A cabinet door turns on three shoulder screws. Those at its foot and head are each screwed through a sheet steel rail into a block behind it, the subject of this brief.

- Screw: M8, thread 13 mm long. The first 2 mm pass through the rail.
- The pivot axis lies 8 mm behind the inner surface of the post's front sheet, which stands square to the rail. The block may rest against both.
- Behind the lower rail, 28 mm are free down to the floor's rim.
- The door weighs about 25 kg, with its centre 366 mm from the axis; the screws' seats are 1,900 mm apart. Its weight, 250 N, presses on the lower rail over the block; each block takes about 50 N sideways.
- Rail and post are welded steel, coated afterwards.
- Quantity: 400 a year, the same block at both ends.

The rail is only 2 mm thick, which is 1.6 turns of an M8 thread, so the door's screw needs something deeper to hold in. The block is 16 mm deep and takes all of the 11 mm of thread that passes the rail.

It is sawn from 16 mm square bar in mild steel, which welds readily to rail and post. The square size also places the thread. Half of 16 is 8 mm, so a block laid against the post's front sheet has its middle on the pivot axis in that direction. Along the rail it is 30 mm long, which gives room for weld on both sides of the hole.

One M8 hole is drilled and tapped right through the middle. The block then has no top or bottom and fits at the foot and the head alike. The door's weight presses on rail and block, not on the thread, and 50 N sideways is little for an M8. It is powder coated with the frame, the thread masked.

The model, in FreeCAD:

```python
"""Pivot block."""

import FreeCAD as App
import Part
from FreeCAD import Vector

FRAME = 2
DOOR_DEPTH = 20
PIVOT_Y = DOOR_DEPTH / 2
PIVOT_THREAD = (8, 13)
PIVOT_BLOCK = (30, 2 * (PIVOT_Y - FRAME), 16)

wide, high, deep = PIVOT_BLOCK
block = Part.makeBox(wide, high, deep, Vector(-wide / 2, -high / 2, -deep))
hole = Part.makeCylinder(PIVOT_THREAD[0] / 2, deep + 2, Vector(0, 0, -deep - 1))

result = block.cut(hole)
Part.show(result)
```
